This plate closes the inlet side of a blower's scroll in an air shower, against 780 Pa at 5 to 40 °C. Seen from the inlet, with the shaft's axis as datum, it meets the edge of a 1.2 mm stainless strip whose inner faces lie 112 mm left, 137 right, 124 below and 102 above; the strip's outlet, 74 wide and centred 100 to the right, ends 188.8 up at a connector with an 86 mm wide flange and two M5 screws, 60 apart and 14 outward from the scroll's inside, while the plate stands 191.8 below the axis on a stainless cradle, flat for 196 mm between upturned edges 18 high. The 180 mm wheel goes in through the plate, and a cone 216 mm across with three M4 screws on a 202 mm circle then covers the hole; 600 plates are needed a year.

The wheel goes in through the plate, which needs a hole larger than the wheel. At 186 mm it leaves 3 mm all round, and the cone's rim still covers it by 15 mm. The plate is laser-cut from 2 mm stainless 304 and folded once; it can be welded directly to the stainless strip and cradle. Its outline stands at least 3.8 mm outside the strip, which gives a fillet weld somewhere to lie.

The top is folded outward as the connector's flange. Folded inward, it would block part of the outlet. The foot is 196 mm wide, to stand on the cradle's flat, and keeps that width for 20 mm, so the plate widens only above the 18 mm edges. The three 5.4 mm holes for the cone and the two 6.4 mm holes in the flange take clinch nuts: behind the cone's screws lies the closed scroll, where no spanner could hold a loose nut.

The model, in CadQuery:

```python
"""Inlet plate."""

import cadquery as cq

HEIGHT = 2100
SHEET = 1.2
PLATE = 2
FLANGE = 20
BASE_H = 35
ROOF_H = 115
FLOOR_Z = 47
ROOF_Z = HEIGHT - ROOF_H
CLINCH_HOLE = {4: 5.4, 5: 6.4, 6: 8.7}
SEAMS = (FLOOR_Z + 1, 590, 1626, ROOF_Z - 1)
APRON = 60
FAN_SHELF_Z = SEAMS[1] + APRON / 2
BLOWER_Z = 250
SCROLL_B = 90
CONNECTOR_L, CONNECTOR_FLANGE, CONNECTOR_SCREWS = 180, (86, 138), (60, 118)
OUTLET_X = 100
OUTLET_Y = FAN_SHELF_Z - SHEET - CONNECTOR_L - BLOWER_Z
SCROLL_LEFT = -112
SCROLL_LOW = -124
SCROLL_LAND = 5
CRADLE_W = 204
INLET_D = 186
CONE_D = 216
CONE_PCD = 202
MOUNT_H = 20

CRADLE_Z = BASE_H + SHEET + MOUNT_H

# A side of the scroll: it stands on the cradle, and its top is folded out as the outlet's flange.
foot, neck = CRADLE_Z + PLATE - BLOWER_Z, OUTLET_Y - FLANGE
left, top = SCROLL_LEFT - SCROLL_LAND, CONE_D / 2 + 4
near, far = OUTLET_X - CONNECTOR_FLANGE[0] / 2, OUTLET_X + CONNECTOR_FLANGE[0] / 2
stand, rim = CRADLE_W / 2 - 2 * PLATE, foot + FLANGE

plate = (
    cq.Workplane("XY")
    .polyline([
        (-stand, rim), (-stand, foot), (stand, foot), (stand, rim), (far, SCROLL_LOW), (far, neck), (near, neck), (near, top),
        (left / 2, top), (left, top / 2), (left, SCROLL_LOW),
    ])
    .close()
    .moveTo(0, 0)
    .circle(INLET_D / 2)
    .polarArray(CONE_PCD / 2, 0, 360, 3)
    .circle(CLINCH_HOLE[4] / 2)
    .extrude(-PLATE)
)

lip_end = (CONNECTOR_FLANGE[1] - SCROLL_B) / 2 - PLATE
lip = (
    cq.Workplane("YZ", origin=(near, 0, 0))
    .moveTo(neck, -PLATE)
    .lineTo(OUTLET_Y - 2 * PLATE, -PLATE)
    .tangentArcPoint((OUTLET_Y, PLATE), relative=False)
    .lineTo(OUTLET_Y, lip_end)
    .lineTo(OUTLET_Y - PLATE, lip_end)
    .lineTo(OUTLET_Y - PLATE, PLATE)
    .tangentArcPoint((OUTLET_Y - 2 * PLATE, 0), relative=False)
    .lineTo(neck, 0)
    .close()
    .extrude(far - near)
)

outlet_screws = (
    cq.Workplane("XZ", origin=(OUTLET_X, OUTLET_Y, (CONNECTOR_SCREWS[1] - SCROLL_B) / 2 - PLATE))
    .pushPoints([(-CONNECTOR_SCREWS[0] / 2, 0), (CONNECTOR_SCREWS[0] / 2, 0)])
    .circle(CLINCH_HOLE[5] / 2)
    .extrude(5, both=True)
)

result = plate.union(lip).cut(outlet_screws)
```
